The forearm of our robot arm is closed over the joint that rolls it, so no key can reach the joint's screws once it is on. We need a coupling between them, 200 a year.

Heights are from the joint's output face, on its axis. The hub has a 45 mm pilot, entering 2 mm, eight M3 threads on a 39 mm circle and a 3 mm dowel at 19.5 mm radius. The fixed barrel round it is 80 mm outside and 74.6 inside, and ends at 2 mm. A fixed cap inside it lies at −2.5 mm.

The forearm has an 80 mm root that seats at 16 mm, and a 69.9 mm spigot that reaches down to 6.5 mm. The spigot's wall is 7 mm and can be threaded. Leads need a 12 mm way through the middle. The joint gives up to 70 N·m. The outside shows and should be smooth; the forearm must fit one way only.

The coupling has to be bolted from its open side first and gripped from outside afterwards. That makes it a shallow cup, turned from 6061-T6 and painted outside.

The floor is 6 mm thick and takes the eight M3 screws. Below its rim the cup narrows to 70 mm and sinks into the barrel, 2.3 mm clear all round and 0.5 above the fixed cap. The 80 mm rim starts at 3 mm, so a 1 mm gap shows.

The forearm's spigot enters the 70 mm bore. Sixteen countersunk M3 screws hold it radially at 10 mm height. At 70 N·m each carries about 70 / 0.035 / 16 = 125 N. The 5 mm rim lets the heads lie 0.4 mm below the surface.

Sixteen equal holes would allow sixteen positions. A 3 mm dowel in the floor, on a 63 mm circle midway between two screws, leaves one. It stands 4 mm proud, so the end of the forearm's spigot needs one 3.1 mm hole for it, 4 mm deep.

The model, in build123d:

```python
"""Collar."""

import functools
import math
from dataclasses import dataclass
from build123d import *

J4_SEAM = 120
SLIM = 40
CLEAR = {2.5: 2.9, 3: 3.4, 5: 5.5, 8: 9}
SUNK_HEAD = 6.72  # ISO 10642 M3
LEAD = 0.4  # lead-in chamfer
DOWEL, DOWEL_L = 3, 8


@dataclass(frozen=True)
class Size:
    name: str
    frame: str  # sizes of one frame share their output pieces and end plate
    flange: float
    body: float
    hub: float
    seal: float
    out_pcd: float
    out_n: int
    shoulder: float
    ring_bore: float  # crossed roller bearing
    ring_od: float
    ring_pitch: float
    spline_od: float  # strain wave set
    spline_w: float
    spline_pcd: float
    teeth_d: float
    cup: float
    boss: float
    boss_t: float
    nose: float
    boss_pcd: float
    boss_n: int  # the set is ordered with this many holes in its flexspline's boss; two of them are reamed for dowels
    boss_screw: int
    tie_screw: int  # holds the circular spline to the gear housing
    long_screw: int  # holds the motor to both
    stator: float  # frameless motor
    stack: float
    overhang: float
    stator_bore: float
    rim: float
    rotor_bore: float
    motor_nm: float
    discs: int  # brake
    brake_nm: float
    brake_screw: int
    rated: int
    peak: int

    mount_pcd = property(lambda s: (s.flange + s.body) / 2)
    cap_pcd = property(lambda s: s.ring_od + 7)
    dowel_at = property(lambda s: polar(s.mount_pcd, [DOWEL_TURN]))
    plate_pcd = property(lambda s: (s.stator + s.body) / 2)
    motor_at = property(lambda s: CUP_AT + s.cup)
    spline_at = property(lambda s: s.motor_at - s.spline_w)
    tie_thread = property(lambda s: s.long_screw + 1 - END_T - s.motor_l - s.spline_w)
    cap_bore = property(lambda s: s.ring_od - 2 * RING_LAND)
    cam_t = property(lambda s: s.spline_w - 2)
    motor_l = property(lambda s: STACK_AT + s.stack + 6)
    brake_at = property(lambda s: s.motor_at + s.motor_l + END_T)
    brake_more = property(lambda s: SECOND_DISC * (s.discs - 1))
    brake_grip = property(lambda s: s.brake_screw - 5)
    rear_at = property(lambda s: s.brake_at + s.brake_more)  # encoders and board are measured from here
    board_at = property(lambda s: s.rear_at + STANDOFF)
    o_ring = property(lambda s: s.spline_pcd - 10)
    winding_room = property(lambda s: s.stator - 2 * s.rim + 1.2)
    brake_seat = property(lambda s: s.motor_l + END_T + s.brake_more + BRAKE_HUB_L + 0.5)  # where the shaft's rear flats end, behind the spline


MEDIUM = Size("17", "17", flange=74, body=62, hub=45, seal=52, out_pcd=39, out_n=8, shoulder=37, ring_bore=30, ring_od=55, ring_pitch=41.5,
              spline_od=60, spline_w=6.5, spline_pcd=54, teeth_d=43.2, cup=27.9, boss=27.2, boss_t=3.5, nose=13, boss_pcd=21, boss_n=10, boss_screw=16, tie_screw=12, long_screw=50,
              stator=49, stack=14.5, overhang=4, stator_bore=34, rim=1.6, rotor_bore=25, motor_nm=0.42, discs=1, brake_nm=0.5, brake_screw=14, rated=31, peak=70)
PILOT = 2
RING_LAND = 4
CUP_AT = 21
MOUNT_N = 8
DOWEL_TURN = 90 / MOUNT_N  # the module's dowel lies between a cap screw and a mounting screw
STACK_AT = 10.5
END_T = 4.5
BRAKE_HUB_L = 4
SECOND_DISC = 7
STANDOFF = 18
OUT_GRIP = 6
SPOT = 6.5
WAY = 12
COLLAR_H, COLLAR_SINK = 13, 3
SPIGOT = 70
KEY_PCD, KEY_TURN = 63, 11.25  # a dowel between two radial screws lets the forearm onto the collar one way only
RADIAL_N, RADIAL_AT, RADIAL_TURN, RADIAL_SINK = 16, J4_SEAM + 7, 0, 0.4
UP = (Align.CENTER, Align.CENTER, Align.MIN)
FLIP = Rot(180, 0, 0)


def polar(diameter, angles):
    return [(diameter / 2 * math.cos(math.radians(a)), diameter / 2 * math.sin(math.radians(a))) for a in angles]


def circle_of(diameter, count, start=None):
    """A bolt circle. It straddles the x axis, which is left for the dowel."""
    return polar(diameter, [(180 / count if start is None else start) + 360 / count * k for k in range(count)])


def chamfered(corners):
    """A section from corners (diameter, z) or (diameter, z, chamfer), as points (radius, z)."""
    points, out = [(c[0] / 2, c[1]) for c in corners], []
    for k, corner in enumerate(corners):
        here = points[k]
        if len(corner) < 3:
            out.append(here)
            continue
        for other in (points[k - 1], points[(k + 1) % len(points)]):
            share = corner[2] / math.dist(here, other)
            out.append((here[0] + (other[0] - here[0]) * share, here[1] + (other[1] - here[1]) * share))
    return out


def turned(corners):
    with BuildPart() as part:
        with BuildSketch(Plane.XZ):
            with BuildLine():
                Polyline(*chamfered(corners), close=True)
            make_face()
        revolve(axis=Axis.Z)
    return part.part


@functools.cache
def reamed(d, depth):
    """A blind dowel hole, from z = 0 down."""
    return turned([(0, 0), (d, 0), (d, -depth), (d - 0.2, -depth), (d - 0.2, -depth - 0.6), (0, -depth - 0.6)])


@functools.cache
def hub_seat(s, spot=SPOT, over=4):
    """What a link needs to sit on an output hub: pilot recess, screw holes with spot faces, dowel hole."""
    with BuildPart() as seat:
        add(turned([(0, -PILOT), (s.hub + 2 * LEAD, -PILOT), (s.hub, LEAD - PILOT), (s.hub, 0), (0, 0)]))
        with Locations(*circle_of(s.out_pcd, s.out_n)):
            Cylinder(CLEAR[3] / 2, OUT_GRIP, align=UP)
            with Locations((0, 0, OUT_GRIP)):
                Cylinder(spot / 2, over, align=UP)
        with Locations(Pos(s.out_pcd / 2, 0) * FLIP):
            add(reamed(DOWEL, DOWEL_L / 2 + 0.3))
    return seat.part


@functools.cache
def sunk_hole():
    """For a countersunk M3 in a round wall, from z = 0 down."""
    mouth = SUNK_HEAD + 2 * RADIAL_SINK
    return turned([(0, 1), (mouth + 2, 1), (CLEAR[3], (CLEAR[3] - mouth) / 2), (CLEAR[3], -6), (0, -6)])


def collar_section():
    top, floor = COLLAR_SINK + COLLAR_H, OUT_GRIP
    return [(SPIGOT, top, LEAD), (2 * SLIM, top, 0.3), (2 * SLIM, COLLAR_SINK, 0.3), (SPIGOT, COLLAR_SINK), (SPIGOT, -PILOT, LEAD), (MEDIUM.hub, -PILOT, LEAD), (MEDIUM.hub, 0),
            (WAY, 0), (WAY, floor, LEAD), (SPIGOT, floor)]


def radial_screws(z):
    """Each place on the collar's outside: z outward."""
    return [Rot(0, 0, RADIAL_TURN + 360 / RADIAL_N * k) * Pos(SLIM, 0, z) * Rot(0, 90, 0) for k in range(RADIAL_N)]


with BuildPart() as collar:
    add(turned(collar_section()))
    add(hub_seat(MEDIUM), mode=Mode.SUBTRACT)
    with Locations(Rot(0, 0, KEY_TURN) * Pos(KEY_PCD / 2, 0, OUT_GRIP)):
        add(reamed(DOWEL, DOWEL_L / 2), mode=Mode.SUBTRACT)
    with Locations(*radial_screws(RADIAL_AT - J4_SEAM + COLLAR_SINK)):
        add(sunk_hole(), mode=Mode.SUBTRACT)

result = collar.part
```
